- Connects the earth lead of a resin-moulded motor to its metal rear bracket and its stator core, with no circuit-board track in the path.
- Datum: shaft axis (y up) and the bracket face that the strap is screwed to; heights are forward of that face. All contacts lie at x = 5.6 mm.
- Bracket: an M3 screw from behind at y = 23, reaching 2.7 mm past the face.
- Core: a tinned slotted spring pin for 1.5 mm holes at y = 34.8, through a circuit board whose rear surface is 5.7 mm forward.
- Lead: AWG19 (0.65 mm² of copper), soldered at y = 44.4, 8.8 mm forward.
- Resin is moulded round the middle of the strap, up to 3.1 mm from the bracket face. The bracket is fitted afterwards, so the joint must take up small errors in depth.
- 30,000 a year.

An earth path should have few joints, so one strip runs from lead to bracket and picks up the core's pin on its way. Brass, 0.8 mm thick, is stamped, folded and tinned: it solders well, springs a little and takes a thread.

The strip is 2.8 mm wide, 2.2 mm² of metal. At the pin's hole 1.0 mm² remains. That is more metal than the lead has, but brass conducts only about a quarter as well as copper, so the fault current must be tested.

The bracket end is a 6.4 mm square tag that stands free of the resin, 2.3 mm behind it. As the screw tightens, the tag is drawn onto the bracket and gives, instead of pulling on the resin.

A thread in 0.8 mm sheet would hold under two turns. A collar 1 mm high is raised round the hole and gives 1.8 mm, or three and a half turns of M3. At the other end a 1.4 mm eye takes the wire for soldering.

The part in CadQuery (millimetres):

```python
"""Earth strap. The shaft axis is x = y = 0; z runs forward from the motor's front mounting face, so the bracket face lies at z = -67.6."""

from math import acos, cos, degrees, hypot, radians, sin
import cadquery as cq

BODY_Z = -64
REGISTER_H = 3.6
STACK = 30
STACK_Z = -22.7
PEG_D = 1.5
PEG_X = 35.2
OUTER_CHEEK = 8
RING_T = 1.2
TERMINAL_Y = 38.4
TERMINAL_TOP = 46
STRAP_T, STRAP_W, STRAP_EYE, EYE_Y, TAG_W, TAG_Y, COLLAR_H = 0.8, 2.8, 1.4, 44.4, 6.4, 27.8, 1
EARTH_X = 5.6
EARTH_Y = 23
OUTLET_Z = -58.8
STACK_END_Z = STACK_Z - STACK
TOOTH_ANGLE = degrees(acos(EARTH_X / PEG_X))  # the first tooth lies under the earth strap
RING_Z = STACK_END_Z - OUTER_CHEEK
REGISTER_Z, STRAP_Z = BODY_Z - REGISTER_H, RING_Z - RING_T - STRAP_T / 2


def polar(r, angle):
    return r * cos(radians(angle)), r * sin(radians(angle))


EARTH, EARTH_PIN = (EARTH_X, EARTH_Y), polar(PEG_X, TOOTH_ANGLE)
STRAP_PATH = [(EARTH_Y - TAG_W / 2, REGISTER_Z + STRAP_T / 2), (TAG_Y, REGISTER_Z + STRAP_T / 2), (TAG_Y, STRAP_Z), (TERMINAL_Y, STRAP_Z), (TERMINAL_Y, OUTLET_Z), (TERMINAL_TOP, OUTLET_Z)]


def folded(path, t, width):
    """A strip that is bent up in steps along the path at a radius of its thickness."""
    h = t / 2
    (y0, z0), *bends, (y1, z1) = path
    upper = [(y - h, z + h) for y, z in bends]
    lower = [(y + h, z - h) for y, z in bends]
    outline = [(y0, z0 + h), *upper, (y1, z1 + h), (y1, z1 - h), *lower[::-1], (y0, z0 - h)]
    strip = (
        cq.Workplane("YZ", origin=(EARTH_X, 0, 0))
        .polyline(outline)
        .close()
        .extrude(width / 2, both=True)
    )
    # inside corners of the bends, then outside corners
    for corners, radius in ((upper[::2] + lower[1::2], t), (lower[::2] + upper[1::2], 2 * t)):
        strip = (
            strip.edges("|X")
            .filter(lambda e: any(hypot(e.Center().y - y, e.Center().z - z) < 0.01 for y, z in corners))
            .fillet(radius)
        )
    return strip


def make_earth_strap():
    """One piece from the earth lead's eye, over the core's pin, to a tapped tag that stands free of the resin and gives as it is screwed to the rear bracket."""
    register = cq.Workplane("XY", origin=(0, 0, REGISTER_Z))
    tag = (
        register.center(*EARTH)
        .rect(TAG_W, TAG_W)
        .extrude(STRAP_T)
        .edges("|Z")
        .fillet(1.2)
    )
    collar = (
        cq.Workplane("XY", origin=(*EARTH, REGISTER_Z))
        .circle((3 + STRAP_T) / 2)
        .extrude(STRAP_T + COLLAR_H)
    )
    strap = folded(STRAP_PATH, STRAP_T, STRAP_W).union(tag).union(collar)
    for place, d in ((EARTH, 3), (EARTH_PIN, PEG_D), ((EARTH_X, EYE_Y), STRAP_EYE)):
        strap = strap.cut(
            cq.Workplane("XY", origin=(*place, REGISTER_Z))
            .circle(d / 2)
            .extrude(OUTLET_Z + STRAP_T - REGISTER_Z)
        )
    return strap


result = make_earth_strap()
```
